At two lower corners of a toy's battery block, add-on modules touch a bare contact to draw 3.7 V at about 0.25 A. Take the block's outer corner as origin, its two faces as axes. The contact must lie flush round the corner, whose radius is 2.5 mm, in a notch that runs 7.5 mm along each face and is 2.5 mm high. The circuit board's underside is 5.75 mm above the contact's lower edge; the board is 0.8 mm thick and has two plated holes of 1.1 mm at (7.25, 3.1) and (3.1, 7.25). A rib guarding the lithium cell stands 3.6 mm in from one face. The contact is rubbed by fingers and modules, and 60,000 a year are wanted.

A thin band with several bends, by the ten thousand, is work for a progressive die. I choose brass C260 strip 0.3 mm thick, which forms well and solders, with nickel plating against wear and tarnish.

The band is 2.4 mm high and runs 7.4 mm along each face, so it fills the notch with 0.1 mm to spare. Both ends turn inward by 3.5 mm, which stays clear of the rib by 0.1 mm and stiffens the band against a push from outside.

From each turned end a tail 0.8 mm wide rises to 7.0 mm above the lower edge, through the board and 0.45 mm beyond it for soldering. Its diagonal is 0.85 mm, so it enters the 1.1 mm hole freely. Two tails hold the band from twisting and share the current. The tight bends have an inner radius of 0.3 mm, equal to the thickness.

The part in CadQuery (millimetres):

```python
"""Corner contact. A band round the battery block's corner, which lies on the origin; both ends turn in and rise to the board."""

import cadquery as cq

CUBE_R = 2.5
STRIP, STRIP_H, STRIP_REACH, STRIP_TURN, STRIP_BEND = 0.3, 2.4, 7.4, 3.5, 0.3  # corner contact
STRIP_TAIL_W = 0.8
STRIP_TAIL_L = 7
STRIP_TAIL_AT = STRIP_TURN - STRIP_TAIL_W / 2


def loop(inset):
    size = STRIP_REACH - 2 * inset
    return (
        cq.Workplane("XY", origin=(inset, inset, 0))
        .rect(size, size, centered=False)
        .extrude(STRIP_H)
        .edges("|Z")
        .edges("(<X and >Y) or (>X and <Y)")
        .fillet(STRIP_BEND + STRIP - inset)
        .edges("|Z")
        .edges("<(1,1,0)")
        .fillet(CUBE_R - inset)
    )


band = (
    loop(0)
    .cut(loop(STRIP))
    .cut(
        cq.Workplane("XY", origin=(STRIP_TURN, STRIP_TURN, 0))
        .rect(STRIP_REACH, STRIP_REACH, centered=False)
        .extrude(STRIP_H)
    )
)

tail_x = (
    cq.Workplane("XY")
    .center(STRIP_REACH - STRIP / 2, STRIP_TAIL_AT)
    .rect(STRIP, STRIP_TAIL_W)
    .extrude(STRIP_TAIL_L)
)
tail_y = (
    cq.Workplane("XY")
    .center(STRIP_TAIL_AT, STRIP_REACH - STRIP / 2)
    .rect(STRIP_TAIL_W, STRIP)
    .extrude(STRIP_TAIL_L)
)

result = band.union(tail_x).union(tail_y)
```
